A steel retort hangs among live heating coils and stands on a painted deck, so it needs an earth connection of its own, and this part carries the stud for it. It joins the rim of the retort's stainless steel floor ring, which is 700 mm across, 10 mm thick and lies on the deck; the M8 weld stud stands upright at 430 mm from the axis, on a seat 8 mm above the deck, and takes washers up to 18 mm across and the ring lug of a 10 mm² copper wire 0.3 m long. Above the rim a flange 710 mm across leaves no room for a spanner; the place is dry and water-cooled, and 30 furnaces a year need one each.

Paint under the retort can't be trusted to conduct, so the earth path has to be welded metal right up to the stud. I cut a tab from 6 mm 304 plate, which welds readily to the stainless ring and needs no paint under the lug.

Its inner end is hollowed to a 350 mm radius and fits the ring's rim. It reaches out to 445 mm, which puts the stud clear of the flange and leaves 15 mm of plate beyond it. The width of 30 mm carries the 18 mm washer with 6 mm to spare on each side.

With its top 8 mm above the deck, a 6 mm tab leaves 2 mm of the ring's edge free above and below. It also stays off the paint.

Stainless conducts poorly, but the path is short: 0.72 x 0.08 / 180 gives about 0.3 mΩ, less than the 0.5 mΩ of the wire. The outer corners are rounded to 8 mm.

The model, in build123d:

```python
"""Earth tab. It points to +x from the retort's axis, which is z; z = 0 is its underside, 2 mm above the deck."""

from build123d import *

RETORT_R = 308
JACKET_R = 350
BOND_R = 430
BOND_TAB_W = 30
BOND_TAB_T = 6
ON_FLOOR = (Align.CENTER, Align.CENTER, Align.MIN)
CUT = Mode.SUBTRACT


def boss(d, z0, z1, at=((0, 0),), mode=Mode.ADD):
    with Locations(*[(x, y, z0) for x, y in at]):
        Cylinder(d / 2, z1 - z0, align=ON_FLOOR, mode=mode)


def bore(d, z0, z1, at=((0, 0),)):
    boss(d, z0, z1, at, CUT)


def block(x, y, z, corner=0, along=Axis.Z, mode=Mode.ADD):
    """A box between three pairs of limits, with the edges along one axis rounded."""
    box = Solid.make_box(x[1] - x[0], y[1] - y[0], z[1] - z[0], Plane((x[0], y[0], z[0])))
    add(box.fillet(corner, box.edges().filter_by(along)) if corner else box, mode=mode)


half = BOND_TAB_W / 2
with BuildPart() as tab:
    block((RETORT_R, BOND_R + half), (-half, half), (0, BOND_TAB_T), 8)
    bore(2 * JACKET_R, 0, BOND_TAB_T)

result = tab.part
```
